Keyed hubs on a transfer car are kept from creeping off their shafts by this piece, which an M10 bolt in the shaft's end presses against the hub. One size must suit both kinds: wheel hubs of 70 mm with a 35 mm bore, whose 10 mm wide keyway reaches 20.8 mm from the axis, and reducer hubs of 45 mm with a 25 mm bore. The shafts end 1 to 2 mm inside the hubs. Axial load is up to 2 kN. Sixty a year, for a dry hall.

One diameter has to satisfy two limits. It must cover the corners of the wheel's keyway, so more than 42.8 mm, and it shouldn't overhang the reducer's 45 mm hub. I take 45 mm, which laps the keyway's corners by 1.1 mm.

The disc bridges a 35 mm bore. Taken as a strip of that span, with 34 mm of width left beside the hole, 6 mm of S235 carries 2 kN at 2,000 × 35/4 / 204 = 86 MPa. The bolt must be tightened with that in mind: a full M10 preload would dish the disc into the gap. I set 8 N m: with a torque factor of 0.2 that gives 8 / (0.2 × 0.010) = 4,000 N, twice the axial load, and 172 MPa in the disc, against a yield point of 235 MPa. So light a preload won't keep the bolt from turning loose, so it goes in with thread-locking compound.

It is cut by laser from plate with an 11 mm hole, tumbled to take off the edges, and zinc plated. Turning would add nothing, since no face needs to be truer than the plate's own.

CAD program (build123d, mm):

```python
"""End washer."""

from functools import cache
from build123d import *

END_WASHER_D, END_WASHER_T = 45, 6
CLEAR = {3: 3.4, 4: 4.5, 5: 5.5, 6: 6.6, 8: 9, 10: 11, 12: 13.5, 14: 15.5, 16: 16.5}
ON = (Align.CENTER, Align.CENTER, Align.MIN)


@cache
def make_washer(bore, d, t):
    with BuildPart() as washer:
        Cylinder(d / 2, t, align=ON)
        Cylinder(bore / 2, t, align=ON, mode=Mode.SUBTRACT)
    return washer.part


END_THREAD = 10

result = make_washer(CLEAR[END_THREAD], END_WASHER_D, END_WASHER_T)
```
